The front of a hospital robot's tray trolley needs an upright frame that carries a video screen at its top. Datum: top of the two foot rails, midway between them; x across, z up.

- It is welded to steel foot rails at x ±72.
- The screen's mount clamps a level 20 mm bar on z 755. Its groove is 72 mm straight and runs on into a bend of 36 mm centreline radius at each end, which the frame must match. Screen and camera weigh 1.2 kg.
- Steel ties to the rear frame are welded on at x ±72, z 345 and 625.
- The lowest tray's bracket is screwed to the rear side with M5 at x ±72, z 98.9.
- Sign clips take 3.5 mm tapping screws from the front at x ±72, z 144, 288, 408, 608 and 710.
- People lean on it: 50 N at the top.
- Wiped with disinfectant.
- 10 a year.

One tube with two bends gives both posts and the level bar with no joint at the top. I use 20 × 1.2 mm S235 tube, which welds to the rails and ties and is powder coated with them.

The bends have a centreline radius of 36 mm and leave 72 mm of straight bar for the screen's mount.

Check 50 N at the top with no help from the ties. At the M5 holes, 656 mm lower, each post sees 25 × 0.656 = 16.4 N m. The 7 mm hole cuts the section modulus to about 217 mm³, so the stress is about 76 MPa, a third of S235's yield. Stiffness is what needs the ties: alone, the hoop would bend by about 5 mm.

A 1.2 mm wall is too thin for an M5 thread, so the 7 mm holes take blind rivet nuts. The clips' ten pilot holes are 2.8 mm. Each hole passes one wall only and is drilled in a jig after bending.

CAD program (FreeCAD, mm):

```python
"""Front hoop."""

import math

import FreeCAD as App
import Part
from FreeCAD import Vector

THIN = 2  # sheet of the lowest tray's bracket
RIVET_NUT = {5: (7, 10, 1, 12, 5.5), 8: (11, 16, 1.5, 19, 8)}  # blind rivet nuts: body, head, its height, length, thread
POST_X = 72
POST_D = 20
TUBE_WALL = 1.2
RAIL_Z = 215
FOOT_W = 30
FOOT_TOP = RAIL_Z + FOOT_W / 2
FRONT_HOOP_Z, FRONT_HOOP_R = 985, 36
TRAY_H = 75
TRAY_RIMS = (380, 660, 940)
TRAY_Z = [rim - TRAY_H for rim in TRAY_RIMS]
COAT = 0.1  # powder on what a tray lies on
SUPPORT_HOLE = 26
SUPPORT_Z = TRAY_Z[0] - COAT - THIN
PLATE_SCREW_Z = 374
BLACK_Z = 578
BLACK_CLIPS = 120
ROUND_Z = 940
STRIP_Z = 838
SIGN_PILOT = 2.8
FRONT = Vector(0, -1, 0)
REAR = Vector(0, 1, 0)


def tube(path, d, wall):
    first = path.Edges[0]
    start = first.valueAt(first.FirstParameter)
    way = first.tangentAt(first.FirstParameter)
    outer, inner = [
        path.makePipeShell([Part.Wire(Part.makeCircle(r, start, way))], True, False)
        for r in (d / 2, d / 2 - wall)
    ]
    return outer.cut(inner)


BLACK_CLIP_Z = [BLACK_Z + k * BLACK_CLIPS / 2 for k in (-1, 1)]
TAPED_CLIPS = [(x, z) for z in (STRIP_Z, *BLACK_CLIP_Z) for x in (-POST_X, POST_X)]
SIGN_PILOTS = TAPED_CLIPS + [(x, z) for z in (PLATE_SCREW_Z, ROUND_Z) for x in (-POST_X, POST_X)]
SUPPORT_HOLES = [(x, SUPPORT_Z + SUPPORT_HOLE) for x in (-POST_X, POST_X)]
top = FRONT_HOOP_Z
radius = FRONT_HOOP_R
pilots = SIGN_PILOTS
outside = FRONT
inside = REAR

h = top - FOOT_TOP
bend_x = POST_X - radius
bend_z = h - radius
mid = radius * math.sqrt(0.5)
path = Part.Wire([
    Part.LineSegment(Vector(-POST_X, 0, 0), Vector(-POST_X, 0, bend_z)).toShape(),
    Part.Arc(Vector(-POST_X, 0, bend_z), Vector(-bend_x - mid, 0, bend_z + mid), Vector(-bend_x, 0, h)).toShape(),
    Part.LineSegment(Vector(-bend_x, 0, h), Vector(bend_x, 0, h)).toShape(),
    Part.Arc(Vector(bend_x, 0, h), Vector(bend_x + mid, 0, bend_z + mid), Vector(POST_X, 0, bend_z)).toShape(),
    Part.LineSegment(Vector(POST_X, 0, bend_z), Vector(POST_X, 0, 0)).toShape(),
])
posts = tube(path, POST_D, TUBE_WALL)
for d, places, side in ((RIVET_NUT[5][0], SUPPORT_HOLES, inside), (SIGN_PILOT, pilots, outside)):
    for x, z in places:
        posts = posts.cut(Part.makeCylinder(d / 2, POST_D, Vector(x, 0, z - FOOT_TOP), side))

result = posts
Part.show(result)
```
